- Sits between two ball bearings on a robot arm's elbow shaft, and passes the clamp force from one inner ring to the other.
- Datum: z 0 is the first bearing's face; the second bearing's face is at z 1.2.
- First bearing, 10 × 15 × 3: inner ring from 10 to 11.6 mm in diameter.
- Second bearing, flanged, 6 × 10 × 3: inner ring from 6 to about 7.3 mm. The outer ring's face starts at 8.7 mm, and its flange reaches 11.2 mm at the same height. This outer ring turns against the spacer.
- Shaft between them: Ø5.98.
- Clamp force: about 500 N, from an M2 screw.
- 300 a year; indoors.

The two inner rings don't overlap: one starts at 10 mm, the other ends at 7.3 mm. A plain washer wide enough for the first would rub on the second bearing's outer ring. So the spacer is stepped.

Its body is 11.2 mm across and 0.8 mm thick, and bears on the first ring from 10 mm outwards. A nose of 7.8 mm, 0.4 mm high, bears on the second ring. That keeps the body 0.4 mm off the turning flange. The bore is 6.1 mm, an easy slide on the shaft.

Contact on the small ring is about 12 mm², so 500 N gives some 40 MPa, which stainless steel 303 bears. Bending is worse. The rings' nearest edges lie 1.35 mm apart in radius, so the clamp force tries to dish the spacer with 500 × 1.35 / 2π ≈ 107 N·mm round the ring. That makes about 430 MPa at the nose's bore, and annealed 303 yields at about 240 MPa: it would take a set. So the spacer is made of stainless steel 17-4PH, aged to H1025, which yields at 1000 MPa. The piece is turned from bar bought in that state, drilled and parted off; the parted face is then ground, because the spacer's length and squareness set how the rings line up.

The part in build123d (millimetres):

```python
"""Elbow spacer, of stainless steel 17-4PH H1025, as the clamp force bends it."""

from build123d import *

FORE_HALF = 23
B6700 = (10, 15, 3)
MF106 = (6, 10, 3)
CRANK_Y = 15.8
SHAFT_HEAD_D = 11.2
NOSE_D, NOSE_L = 7.8, 0.4  # what bears on the MF106's inner ring
FORE_BEARING_Y = FORE_HALF - MF106[2]
SPACER_T = FORE_BEARING_Y - CRANK_Y - B6700[2]
ORIGIN = [(0, 0)]


def stand(axis, spot, at, way=1):
    """A place on that spot whose Z points along the axis, or against it."""
    k = "xyz".index(axis)
    return Plane((*spot[:k], at, *spot[k:]), x_dir=(0, 1, 0) if k == 0 else (1, 0, 0), z_dir=[way * (j == k) for j in range(3)]).location


def spun(*profile):
    """A turned shape from (diameter, z) points."""
    with BuildPart() as part:
        with BuildSketch(Plane.XZ):
            Polygon(*[(d / 2, z) for d, z in profile], align=None)
        revolve(axis=Axis.Z)
    return part.part


def pattern(shape, axis, spots, start, end, mode):
    add([stand(axis, spot, start, 1 if end > start else -1) * shape for spot in spots], mode=mode)


def boss(axis, spots, d, root, tip, lead=0):
    h = abs(tip - root)
    end = [(d, h - lead), (d - 2 * lead, h)] if lead else [(d, h)]
    pattern(spun((0, 0), (d, 0), *end, (0, h)), axis, spots, root, tip, Mode.ADD)


def bore(axis, spots, d, mouth, floor, lead=0):
    h = abs(floor - mouth)
    start = [(d + 2 * lead, 0), (d, lead)] if lead else [(d, 0)]
    pattern(spun((0, 0), *start, (d, h), (0, h)), axis, spots, mouth, floor, Mode.SUBTRACT)


with BuildPart() as spacer:
    boss("z", ORIGIN, SHAFT_HEAD_D, 0, SPACER_T - NOSE_L)
    boss("z", ORIGIN, NOSE_D, 0, SPACER_T)
    bore("z", ORIGIN, MF106[0] + 0.1, 0, SPACER_T)

result = spacer.part
```
